- Prop between a corkscrew's head and the bottle's lip, 27 to 30 mm across. It must not slip off.
- Shut position, x/y in mm, x toward the head, y toward the back; widths are centred on the middle plane.
- Pivot pin: 2.5 mm hole at 113.5/15.7, with flush formed heads 3.3 mm across, 90° cone.
- It straddles the head, 8.12 mm thick, with a spring washer each side working at 0.6 mm high.
- Shut, it rests on a lug of radius 4.03 round 85.4/6, and covers the folded worm's 3 mm shank. The worm's coil, 9.6 mm wide, starts at x 63.
- The grip's rib above it has its lower edge at 78.9/14.5, 95.6/15.6, 106.4/19.
- It swings 250°, past an ornament 6.4 mm wide on the head that reaches 8.2 mm from the pivot.
- Load: 560 N from lip to pivot.
- Wet; 3,000 a year.

A prop that wraps round the head and the worm's shank is a channel: two cheeks and a curved web. Investment casting in stainless 304 gives it in one piece, with 1.5 mm walls throughout and the open side free for the die.

The cheeks are 8.12 + 2 × 0.6 = 9.32 mm apart. The web curves at 80.3 mm inside radius, and touches the lug when shut. Beyond x = 110 it is cut away, so the channel can swing over the ornament.

The foot is a V: a ledge on the lip, and a toe outside the glass. The ledge is hooked by 5 degrees to keep it there. It lies about 45 mm from the pivot, and the toe stops just short of the coil.

Both eyes are reamed in line. The 0.4 mm cone leaves 1.1 mm of straight bore, so bearing is 560 / (2 × 1.1 × 2.5) = 102 MPa. The rim above the hole is only 1.6 mm, but the load points away from it.

The part in CadQuery (millimetres):

```python
"""Lever."""

import math
import cadquery as cq

SLOT = 2.7  # the head's middle layer, ground
LINER = 1.21  # stock sheet
SIDE = SLOT / 2 + LINER  # middle plane to the outer face of that sheet
PLATE = 1.5
WASHER_GAP = 0.6
LEVER_AT = (113.5, 15.7)
LEVER_PIVOT = (2.4, 2.5, 3.3, 90)  # thin, to leave the lever's nose a rim that bears the peening
LEVER_CENTRE, LEVER_R, WALL, LEVER_CORNER = (79, 82), 81.8, 1.5, 3
LEVER_IN = SIDE + PLATE + WASHER_GAP  # half the width between the cheeks
FOOT = [(62.8, -2), (68.6, 9.6), (67.9, 12.6)]  # toe and ledge: a V that seats on a bottle's lip, 27 to 30 mm across; the ledge is hooked by 5 degrees to stay there
CHEEK = [FOOT[-1], (88.4, 12.8), (102.8, 15.9), (110.9, 18.6)]
NOSE = [(119.9, 18.4), (116.1, 11.7), (107, 5)]
CHEEK_BLEND, FOOT_BLEND, CHEEK_CORNER, CHEEK_EDGE = 8, 3, 0.6, 0.5
WEB_END = 110  # beyond it the channel is open, to swing over the ornament


def heading(angle):
    return cq.Vector(math.cos(math.radians(angle)), math.sin(math.radians(angle)), 0)


def countersink(at, pin, top):
    """A pin's hole, with the cone that its head fills up to the height top."""
    _, hole, head, angle = pin
    depth = (head - hole) / 2 / math.tan(math.radians(angle / 2))
    return (
        cq.Workplane("XZ")
        .polyline([(0, 0), (hole / 2, 0), (hole / 2, top - depth), (head / 2, top), (head / 2, top + 2), (0, top + 2)])
        .close()
        .revolve(360, (0, 0, 0), (0, 1, 0))
        .translate((*at, 0))
    )


def channel(inset):
    """The lever's curved channel, filled, so far inside its skin."""
    section = (
        cq.Sketch()
        .push([(LEVER_R - inset - 35 / 2, 0)])
        .rect(35, 2 * (LEVER_IN + WALL - inset))
        .reset()
        .vertices()
        .fillet(LEVER_CORNER - inset)
    )
    return (
        cq.Workplane(cq.Plane((*LEVER_CENTRE, 0), heading(-110), heading(-200)))
        .placeSketch(section)
        .revolve(60, (0, 0, 0), (0, 1, 0))
    )


def blend(curve, end, line, radius):
    """Round the corner of a curve's end (0 or 1) and a line, both drawn clockwise.

    Gives the curve's parameter at the arc, and the arc's points on the curve, halfway and on the line.
    """
    start, stop = (cq.Vector(*point) for point in line)
    along = (stop - start).normalized()
    inward = cq.Vector(along.y, -along.x, 0)
    near, far = curve.paramAt(end), curve.paramAt(0.5)
    for _ in range(50):
        u = (near + far) / 2
        on_curve = curve.positionAt(u, mode="parameter")
        tangent = curve.tangentAt(u, mode="parameter")
        centre = on_curve + cq.Vector(tangent.y, -tangent.x, 0) * radius
        if (centre - start).dot(inward) < radius:
            near = u
        else:
            far = u
    on_line = centre - inward * radius
    halfway = centre + (on_curve + on_line - centre * 2).normalized() * radius
    return u, on_curve, halfway, on_line


def lever_outline():
    """The lever's side view, as a block through both cheeks."""
    cheek = cq.Edge.makeSpline([cq.Vector(*point) for point in CHEEK])
    u0, corner_end, corner_mid, corner_start = blend(cheek, 0, FOOT[1:], CHEEK_CORNER)
    u1, blend_start, blend_mid, blend_end = blend(cheek, 1, (CHEEK[-1], NOSE[0]), CHEEK_BLEND)
    nose = [cq.Vector(*point) for point in NOSE]
    base = [nose[-1], cq.Vector(NOSE[-1][0], FOOT[0][1]), cq.Vector(*FOOT[0]), cq.Vector(*FOOT[1]), corner_start]
    outline = cq.Wire.assembleEdges(
        [cq.Edge.makeLine(a, b) for a, b in zip(base, base[1:])]
        + [
            cq.Edge.makeThreePointArc(corner_start, corner_mid, corner_end),
            cheek.trim(u0, u1),
            cq.Edge.makeThreePointArc(blend_start, blend_mid, blend_end),
            cq.Edge.makeLine(blend_end, nose[0]),
            cq.Edge.makeThreePointArc(*nose),
        ]
    )
    return (
        cq.Workplane("XY")
        .add(outline)
        .toPending()
        .extrude(20)
        .translate((0, 0, -10))
        .edges(cq.selectors.NearestToPointSelector((*NOSE[0], 0)))
        .fillet(CHEEK_CORNER)
        .edges(cq.selectors.NearestToPointSelector((*FOOT[1], 0)))
        .fillet(FOOT_BLEND)
    )


def lever_casting():
    opening = cq.Workplane("XY", origin=(WEB_END, LEVER_AT[1], 0)).box(20, 30, 2 * LEVER_IN, centered=(False, True, True))
    return (
        channel(0)
        .cut(channel(WALL))
        .intersect(lever_outline())
        .cut(opening)
        .faces("<Z or >Z")
        .edges()
        .filter(lambda edge: edge.Center().y > FOOT[2][1] - CHEEK_CORNER)
        .fillet(CHEEK_EDGE)
    )


seat = countersink(LEVER_AT, LEVER_PIVOT, LEVER_IN + WALL)
lever = lever_casting().cut(seat).cut(seat.mirror("XY"))

result = lever
```
